Please design the cover that encloses a robot wheel's gear pair and holds the wheel shaft's outer bearing.

It closes against a flat motor block. Datum: wheel axle on that face, z toward the wheel.
- Shielded bearing 4 x 9 x 4, from z 5.5 to 9.5. The wheel loads it with up to 40 N either way along the axle and 176 N radially.
- Gear on the axle: 20.5 mm across, z 0.75 to 4.75.
- Pinion at (−7, 12.1): 9.5 mm across up to z 5, then a hub to z 8.7 with a screw reaching 4 mm radius.
- Dowels of 2 mm stand 2.5 mm out of the block at (9, 16) and (−11, 20.5).
- M2.5 threads in the block at (12.2, 10) and (−12.2, −9).
- Two countersunk M1.6 motor screws in the block's face at (−11.3, 9.6) and (−2.7, 14.6). Their 3 mm heads lie flush at most.
- The wheel hub's 5.6 mm nose reaches in to the bearing. Its 30 mm flange turns at z 12.5.

Dust and fingers must stay out. 20 a year.

The bearing has to line up with its partner in the block, so I mill the case in aluminium 6061-T6, anodised black. All the rooms, the bearing seat and the dowel holes open to the joint face and are cut from one side.

The gear room has 11.2 mm radius and the pinion room 5.7 mm, so both gears and the screw turn freely. The pinion room is 9.2 mm deep, 0.5 mm past the hub.

The case is 10.5 mm thick over the bearing and pinion, 2 mm short of the turning flange. Round the lower part of the gear it steps down to 7 mm, leaving a 1.5 mm floor.

Outside the 9.02 mm seat a 1 mm lip stops an outward pull; retaining compound takes an inward push. The lip's 7.6 mm bore clears the hub's nose by 1 mm. The dowel holes are 2.05 mm to absorb small position errors. The screw heads sink into counterbores, with 3 mm of metal under them.

The model, in CadQuery:

```python
"""Gear case."""

import math
import cadquery as cq

lead_in = 0.3
case_t, case_step = 10.5, 7
case_nose_r, case_boss_r, case_shoulder_r = 13, 8, 5
case_top, case_top_w, case_corner = 28, 28, 3
case_screws, case_lobe_r = ((12.2, 10), (-12.2, -9)), 4  # either side of the axle
case_grip, case_bore_d = 3, 5.5
dowel_places = ((9, 16), (-11, 20.5))
dowel_d = 2
dowel_hole_depth, dowel_play = 4.5, 0.05  # the case's holes take up the stray of both pairs
gear_room_r, pinion_room_r, pinion_room_h = 11.2, 5.7, 9.2
head_relief_r, head_relief_h = 7, 0.6  # keeps the case off the heads of the motor screws
module = 0.5
pinion_teeth = 17
gear_teeth = 39
gear_centres = module * (pinion_teeth + gear_teeth) / 2
motor_angle = 120  # direction from the wheel axle to the pinion, counter-clockwise from +x
bearing_t = 4
seat_d, lip_d, lip_t = 9.02, 7.6, 1  # a slip seat for retaining compound: a press would pinch so thin a ring
outer_bearing_z = case_t - lip_t - bearing_t
clear = {1.6: 1.8, 2: 2.2, 2.5: 2.7, 3: 3.2}


def polar(r, angle):
    return r * math.cos(math.radians(angle)), r * math.sin(math.radians(angle))


motor_at = polar(gear_centres, motor_angle)


def tangent_points(corners):
    """Where the straight sides meet each round corner (x, y, r) of a convex outline, listed counter-clockwise."""
    sides_out = []
    for (x0, y0, r0), (x1, y1, r1) in zip(corners, corners[1:] + corners[:1]):
        sides_out.append(math.degrees(math.atan2(y1 - y0, x1 - x0) - math.acos((r0 - r1) / math.hypot(x1 - x0, y1 - y0))))
    arcs = []
    for k, (x, y, r) in enumerate(corners):
        start = sides_out[k - 1]
        sweep = (sides_out[k] - start) % 360
        arcs.append([(x + dx, y + dy) for dx, dy in (polar(r, start + sweep * part) for part in (0, 0.5, 1))])
    return arcs


def round_outline(corners):
    arcs = tangent_points(corners)
    outline = cq.Workplane("XY").moveTo(*arcs[-1][2])
    for start, middle, end in arcs:
        outline = outline.lineTo(*start).threePointArc(middle, end)
    return outline.close()


def case_corners(nose_r):
    top_x, top_y = case_top_w / 2 - case_corner, case_top - case_corner
    (x, y), lobe = case_screws
    return [(0, 0, nose_r), (x, y, case_shoulder_r), (top_x, top_y, case_corner), (-top_x, top_y, case_corner), (-x, y, case_shoulder_r), (*lobe, case_lobe_r)]


def turned(*points):
    """A round piece from half its section, as (radius, z)."""
    return cq.Workplane("XZ").polyline(points).close().revolve(360, (0, 0), (0, 1))


def blind_hole(d, depth, angle=118):
    """A drilled hole going up from z = 0, with a lead-in at its mouth."""
    tip = depth + d / 2 / math.tan(math.radians(angle / 2))
    return turned((0, 0), (d / 2 + lead_in, 0), (d / 2, lead_in), (d / 2, depth), (0, tip))


# gear room, bearing seat with its lead-in, and lip
axle_room = turned(
    (0, 0),
    (gear_room_r, 0),
    (gear_room_r, outer_bearing_z),
    (seat_d / 2 + lead_in, outer_bearing_z),
    (seat_d / 2, outer_bearing_z + lead_in),
    (seat_d / 2, case_t - lip_t),
    (lip_d / 2, case_t - lip_t),
    (lip_d / 2, case_t),
    (0, case_t),
)
pinion_room = (
    cq.Workplane("XY", origin=(*motor_at, 0))
    .circle(pinion_room_r)
    .extrude(pinion_room_h)
)
head_relief = (
    cq.Workplane("XY", origin=(*motor_at, 0))
    .circle(head_relief_r)
    .extrude(head_relief_h)
)

case = (
    round_outline(case_corners(case_nose_r))
    .extrude(case_step)
    .union(round_outline(case_corners(case_boss_r)).extrude(case_t))
    .cut(axle_room)
    .cut(pinion_room)
    .cut(head_relief)
    .faces(">Z")
    .workplane(origin=(0, 0, case_t))
    .pushPoints(case_screws)
    .cboreHole(clear[2.5], case_bore_d, case_t - case_grip)
)
for x, y in dowel_places:
    case = case.cut(blind_hole(dowel_d + dowel_play, dowel_hole_depth).translate((x, y, 0)))

result = case
```
